- Two of these hold a guide sensor in front of the base plate of a barn robot, one near each end.
- Datum: the base plate's front edge and its top face.
- Sensor: a sealed bar of 2 kg whose top lies level with the base plate's top. Its centre line runs 29 mm ahead of the edge. At each end it has two M5 threads, 9 mm ahead of that line and 9 mm behind it.
- Base plate: two M6 threads in line with them, 25 and 55 mm behind the edge.
- The bar stands 4 mm clear of the edge. It must be set square to the machine on assembly; the brackets are 504 mm apart.
- Nothing may reach more than 35 mm ahead of the sensor's centre line, where a drum turns.
- Load: shocks of 10 g, or 100 N on each bracket.
- Wet, acid feed and grit. 500 a year.

Both seats lie at one height, so the bracket needs no bend. It is a flat strap, 119 × 24 mm, laser-cut from 4.76 mm stainless 304, which needs no coat in acid feed.

The sensor's end has two plain 5.5 mm holes, which hold the strap and the bar square to each other. The other end has two slots for M6, 6 mm longer than a round hole. Each bracket can move 3 mm forward or back, and over 504 mm that turns the sensor by up to 0.7° either way. Moved fully back, the bar still clears the base plate by 1 mm.

The strap bends most when a shock lifts the bar, at the first slot: 100 N × 54 mm = 5,400 N mm on 65.7 mm³, or 82 MPa. Its front end stands 19 mm ahead of the sensor's centre line, with corners of 10 mm radius.

The part in build123d (millimetres):

```python
"""Sensor bracket. A strap from the base plate's top to the sensor's lid; its slots set the sensor square.

The origin lies 377 behind the base plate's front edge, level with the plate's top and midway across the strap; -y points ahead.
"""

from build123d import *

PLATE_5 = 4.76
CLEAR = {3: 3.4, 4: 4.5, 5: 5.5, 6: 6.6, 8: 9, 10: 11, 12: 13.5}
SENSOR_Y = -406
SENSOR_SCREWS = [(x, y) for x in (-252, 252) for y in (-9, 9)]
SENSOR_BOLTS_Y = (-352, -322)


def holes(points, d):
    """Round holes in the sketch that is being drawn."""
    with Locations(*points):
        Circle(d / 2, mode=Mode.SUBTRACT)


front, back = SENSOR_Y - 19, SENSOR_BOLTS_Y[1] + 16
with BuildPart() as bracket:
    with BuildSketch():
        with Locations((0, (front + back) / 2)):
            RectangleRounded(24, back - front, 10)
        holes([(0, SENSOR_Y + y) for _, y in SENSOR_SCREWS[:2]], CLEAR[5])
        with Locations(*[(0, y) for y in SENSOR_BOLTS_Y]):
            SlotCenterToCenter(6, CLEAR[6], rotation=90, mode=Mode.SUBTRACT)
    extrude(amount=PLATE_5)

result = bracket.part
```
